- The conveying body on a steel core; it carries cooked rice forward in a trough at 40 g/s and 30 rpm. Seen from the front it turns clockwise.
- Places are s, in mm forward along the axis.
- Core: 12 mm rod, s −2.5 to 300.5, with a 7.9 mm pilot pin that runs on to s −6 and centres it in the drive's stub. Its driving tang ends at s 4. Pairs of flats, 1.5 deep and 30 long, lie at s 70 and 210. An 8 mm neck runs from s 278 to 286.5; s 280 to 286 must stay bare.
- Trough: radius 38.8; rear wall s 7 to 9.5 with a 20 mm hole, through which rice must not be pushed.
- A second screw of opposite hand turns 80 mm to the right, behind a rib 2.6 thick.
- Torque: 8 N m if this screw alone jams.
- Food contact at up to 85 °C, washed daily. 2,000 a year.

If all turns held the same amount, the rearmost one would fill and those ahead could take no more; only the back of the hopper would empty. So the flight grows from 56 to 74 mm across over 3.5 turns, which raises the swept area 1.8 times. The direction of turning asks for a right-hand flight. At 61 mm pitch and half a turn a second, the front sweeps 0.12 litre/s; half full, that is 40 g/s.

Polypropylene is moulded round the core, so no gap is left for starch. Both pairs of flats key it: 8 N m presses them with about 6 MPa on average. The 18 mm hub ends at s 279.5, just over the neck's shoulder, which locks it lengthwise.

A 30 mm collar at s 11.5 to 14 covers the wall's hole. The flight thins from 4 mm at its root to 2.4 mm at its edge, so two mould halves and two comb slides can leave it.

The model, in FreeCAD:

```python
"""Left feed screw. Its axis is Z, which points to the rear: z = -s."""

import FreeCAD as App
import Part
from FreeCAD import Vector
from math import ceil, cos, pi, sin

SCREW_PITCH = 61
SCREW_TURNS = 4.25
FLIGHT_START = -17
FLIGHT_R = (28, 37)
FLIGHT_T = (4, 2.4)
SCREW_CORE = 18
ROD_D, ROD_KEY, TANG_L, SCREW_ROD, HUB_END = 12, (30, 1.5), 6.5, (2.5, -300.5), -279.5
NECK_D = 8
NECK = (-278, -286.5)
COLLAR_Y = (-11.5, -14)
SIDES = (-1, 1)


def turned(*corners):
    """A (radius, height) profile revolved about Z."""
    points = [Vector(r, 0, z) for r, z in corners]
    face = Part.Face(Part.makePolygon(points + points[:1]))
    return face.revolve(Vector(0, 0, 0), Vector(0, 0, 1), 360)


def flight_point(turns, r, shift):
    """A point of the right-handed flight, so many turns from its start at the collar."""
    return Vector(r * cos(2 * pi * turns), -r * sin(2 * pi * turns), FLIGHT_START - SCREW_PITCH * turns + shift)


def flight_corners(turns):
    """The four corners of the flight's section."""
    (small, large), (root, tip) = FLIGHT_R, FLIGHT_T
    reach = small + (large - small) * sin(min(turns / 3.5, 1) * pi / 2)
    inner = SCREW_CORE / 2 - 1
    return [flight_point(turns, inner, root / 2), flight_point(turns, reach, tip / 2),
            flight_point(turns, reach, -tip / 2), flight_point(turns, inner, -root / 2)]


def screw_body():
    """Hub, collar and right-handed flight."""
    faces = []
    for t in (0, SCREW_TURNS):
        corners = flight_corners(t)
        faces.append(Part.Face(Part.makePolygon(corners + corners[:1])))
    for k in range(ceil(2 * SCREW_TURNS)):
        span = min(0.5, SCREW_TURNS - k / 2)
        sections = [flight_corners(k / 2 + span * i / 16) for i in range(17)]
        rails = []
        for points in zip(*sections):
            rail = Part.BSplineCurve()
            rail.interpolate(Points=list(points), Parameters=[float(i) for i in range(17)])
            rails.append(rail)
        faces += [a.makeRuledSurface(b).toShape() for a, b in zip(rails, rails[1:] + rails[:1])]
    flight = Part.Solid(Part.Shell(faces))

    hub, start, (near, far) = SCREW_CORE / 2, SCREW_ROD[0] - TANG_L - 0.2, COLLAR_Y
    body = turned((0, start), (hub, start - 0.3), (hub, near + 0.2), (15, near), (15, far),
                  (hub, far - 0.2), (hub, HUB_END), (0, HUB_END - 0.12))
    body.rotate(Vector(0, 0, 0), Vector(0, 0, 1), 40)
    return body.fuse(flight).removeSplitter()


SCREW_KEYS = (-70, -210)


def make_screw_core():
    """A bright rod with a neck and pairs of flats that key the plastic on it."""
    rod = Part.makeCylinder(ROD_D / 2, SCREW_ROD[0] - NECK[0], Vector(0, 0, NECK[0]))
    neck = Part.makeCylinder(NECK_D / 2, NECK[0] - NECK[1], Vector(0, 0, NECK[1]))
    length, depth = ROD_KEY
    flat = ROD_D / 2 - depth
    keys = []
    for side in SIDES:
        y = flat if side > 0 else -ROD_D
        for z in SCREW_KEYS:
            keys.append(Part.makeBox(2 * ROD_D, ROD_D - flat, length, Vector(-ROD_D, y, z - length / 2)))
    return rod.fuse(neck).cut(keys)


result = screw_body().cut(make_screw_core()).removeSplitter()
Part.show(result)
```
